The removable side panels of a machine cabinet are 760 x 690 mm sheets of 1.2 mm steel, and they drum and bow when a hand leans on them. Each needs a stiffener along the top and the bottom of its inner face, which should also guide the panel into its opening. That opening is 688 mm long and 618 mm high with 15 mm corner radii, and the panel laps it by 36 mm all round. A frame post stands 25 mm behind the panel's inner face. The same piece stiffens a rear cover, upright between two fans, where 740 mm of height is free. The machine stands indoors; 600 pieces are needed a year.

The piece must stiffen a thin sheet and find an edge, so it is an angle: one leg lies on the panel for spot welds and the other stands inward. It is laser cut from 1.2 mm DC01 and folded once, the same sheet as the panel, so the two weld evenly and are painted together.

Both legs are 20 mm. That leaves 5 mm to the post and room for a spot-weld electrode. The angle's second moment is about 1800 mm⁴, against 690 x 1.2³ / 12 = 99 mm⁴ for the whole width of the plain panel.

The length is 650 mm. The straight part of the opening's edge is 688 - 2 x 15 = 658 mm, so the standing leg clears the corner radii by 4 mm at each end. It also fits the rear cover. There are no holes and no handed features, so one piece serves all five places.

The part in CadQuery (millimetres):

```python
"""Panel rib. An angle, spot welded inside a panel; on the side panels it also finds the opening's edge"""

import cadquery as cq

SHEET = 1.2
FLANGE = 20
RIB_L = 650

# Bent sheet: the inside radius is SHEET
result = (
    cq.Workplane("YZ")
    .workplane(offset=-RIB_L / 2)
    .polyline([(0, FLANGE), (0, 0), (FLANGE, 0), (FLANGE, SHEET), (SHEET, SHEET), (SHEET, FLANGE)])
    .close()
    .extrude(RIB_L)
    .edges(cq.selectors.NearestToPointSelector((0, 0, 0)))
    .fillet(2 * SHEET)
    .edges(cq.selectors.NearestToPointSelector((0, SHEET, SHEET)))
    .fillet(SHEET)
)
```
